Design the housing of a power-factor controller that fits a door's 138 mm square cut-out from the front, with a 144 mm front frame (IEC 61554). Positions count from its middle and from the door's front face. Two circuit boards, 126 mm square, are held by M3 screws at ±56 mm both ways; the first board's face lies 2 mm behind the door's face. A flat cover closes the housing 45 mm behind the door's face. The front shows a display of 56 x 34 mm, 7 mm above the middle, under a glued pane 1.5 mm thick and 62 x 40. It also has a 10 mm lamp 37 mm right and 51 up, and four rubber keys on a 46 x 32 mat, 41 mm below the middle. The boards measure 400 V, so the housing must not feed a fire. 150 a year are needed, and a mould is allowed.

Frame, deep box, screw posts, pane seat and key guides belong in one piece, which is what a mould does well. PC-ABS V0 is tough and flame-retardant.

The box is 137 mm square at its root, 0.5 mm a side inside the cut-out, and narrows toward the back with 0.55 degree of draft. The bore is drafted the opposite way, so the wall goes from 2.1 mm at the front to 1.2 mm at the rear edge. More draft would thin that edge further. The front frame stands 8 mm proud and is cored out behind, which avoids a thick section and sink marks.

The front panel is 3 mm thick and lies 1.5 mm below the frame's edge, which shelters the pane. The pane drops into a pocket from behind. Four posts end at the first board's face and take melted-in M3 inserts. A rib round the keys ends 2 mm from the board, which is the rubber mat's thickness, and so keeps the mat's rim on the board without squeezing it. The rib's roots have radii of 0.5 mm. The posts have them only where they meet the frame's back: some three fifths of each post's root, on the front panel's back, is drawn sharp, and must get the same 0.5 mm before the mould is cut.

The model, in CadQuery:

```python
"""Controller case."""

import cadquery as cq

PLAY = 0.2  # a side, round the lamp and the keys
BEZEL = 144
BEZEL_T = 8
CUTOUT = 138
FASCIA, FASCIA_Z, FASCIA_BACK = (108, 120), 6.5, 3.5
WINDOW, WINDOW_Y, WINDOW_T, WINDOW_LAP = (56, 34), 7, 1.5, 3
KEYPAD = (46, 32)
KEYPAD_Y = -41
KEYS = [(0, 7.5, 13, 7), (0, -7.5, 13, 7), (-14, 0, 9, 10), (14, 0, 9, 10)]  # x, y, width, height
LAMP_AT, LAMP_D = (37, 51), 10
METER_CASE = CUTOUT - 1
METER_POST = 56
BOARD_T, DISPLAY_Z, METER_GAPS = 1.6, -2, (25, 15)
MEASURING_Z = DISPLAY_Z - BOARD_T - METER_GAPS[0]
METER_BACK = MEASURING_Z - BOARD_T - METER_GAPS[1]
DRAFT, BEZEL_WALL, CASE_BORE, LEAST_DRAFT, RIB_ROOT = 1, 2.5, 133.7, 0.55, 0.5  # of the moulded case


def corners(x, y):
    return [(i * x, j * y) for i in (-1, 1) for j in (-1, 1)]


def boss(d, z, at):
    """Cylinders between the heights z."""
    return cq.Workplane(origin=(0, 0, z[0])).pushPoints(at).circle(d / 2).extrude(z[1] - z[0])


def drafted(w, h, r, z, at=(0, 0), angle=DRAFT):
    """A rounded rectangle at the first of the heights z, narrowing toward the second."""
    outline = cq.Sketch().rect(w, h).vertices().fillet(r)
    return cq.Workplane(origin=(*at, z[0])).placeSketch(outline).extrude(z[1] - z[0], taper=angle)


def pad(w, h, r, z, at=(0, 0)):
    """A rounded rectangle, extruded between the heights z."""
    outline = cq.Sketch().rect(w, h).vertices().fillet(r)
    return cq.Workplane(origin=(*at, z[0])).placeSketch(outline).extrude(z[1] - z[0])


METER_POSTS = corners(METER_POST, METER_POST)


def fascia_openings():
    """Window, lamp hole and key guides."""
    part = pad(*WINDOW, 1, (FASCIA_BACK + WINDOW_T, BEZEL_T), (0, WINDOW_Y))
    part = part.union(boss(LAMP_D + 2 * PLAY, (FASCIA_BACK, BEZEL_T), [LAMP_AT]))
    for x, y, w, h in KEYS:
        part = part.union(
            pad(w + 2 * PLAY, h + 2 * PLAY, 3 + PLAY, (FASCIA_BACK, BEZEL_T), (x, KEYPAD_Y + y))
        )
    return part


frame_back, openings = BEZEL_T - BEZEL_WALL, fascia_openings()

fascia_recess = (
    cq.Workplane(origin=(0, 0, FASCIA_Z))
    .rect(*FASCIA)
    .workplane(offset=BEZEL_T - FASCIA_Z)
    .rect(FASCIA[0] + 5, FASCIA[1] + 5)
    .loft()
)
post = cq.Solid.makeCone(4, 4.15, frame_back - DISPLAY_Z)
posts = (
    cq.Workplane(origin=(0, 0, DISPLAY_Z))
    .pushPoints(METER_POSTS)
    .eachpoint(lambda loc: post.moved(loc), True)
)
window_recess = pad(
    *(s + 2 * (WINDOW_LAP + RIB_ROOT) for s in WINDOW),
    1.5,
    (FASCIA_BACK, FASCIA_BACK + WINDOW_T),
    (0, WINDOW_Y),
)

part = (
    drafted(BEZEL, BEZEL, 3, (0, BEZEL_T))
    .faces(">Z")
    .edges()
    .fillet(2)
    .cut(drafted(BEZEL - 4, BEZEL - 4, 1.5, (0, frame_back)))  # the bezel's rim is cored out
    .union(drafted(METER_CASE, METER_CASE, 3, (frame_back, METER_BACK), angle=LEAST_DRAFT))
    .cut(drafted(CASE_BORE, CASE_BORE, 1.5, (METER_BACK, frame_back), angle=LEAST_DRAFT))
    .union(pad(FASCIA[0] + 7, FASCIA[1] + 7, 1, (FASCIA_BACK, frame_back)))
    .cut(fascia_recess)
    .union(posts)
    .edges()
    .filter(lambda e: abs(e.positionAt(0.5).z - frame_back) < 0.01)
    .fillet(RIB_ROOT)
    .cut(boss(4, (DISPLAY_Z, frame_back - 0.5), METER_POSTS))  # M3 inserts
    .cut(window_recess)
    .edges()
    .filter(lambda e: abs(e.positionAt(0.5).z - (FASCIA_BACK + WINDOW_T)) < 0.01)
    .fillet(RIB_ROOT)
)

# a rib holds the keypad's rim on the board
rib_x, rib_y = (KEYPAD[0] + 1) / 2, (KEYPAD[1] + 1) / 2
part = (
    part.union(drafted(*KEYPAD, 4, (FASCIA_BACK, 0), (0, KEYPAD_Y)))
    .cut(drafted(KEYPAD[0] - 3.4, KEYPAD[1] - 3.4, 2.3, (0, FASCIA_BACK), (0, KEYPAD_Y)))
    .edges(
        cq.selectors.BoxSelector(
            (-rib_x, KEYPAD_Y - rib_y, FASCIA_BACK - 0.01),
            (rib_x, KEYPAD_Y + rib_y, FASCIA_BACK + 0.01),
        )
    )
    .fillet(RIB_ROOT)
    .cut(openings)
)

result = part
```
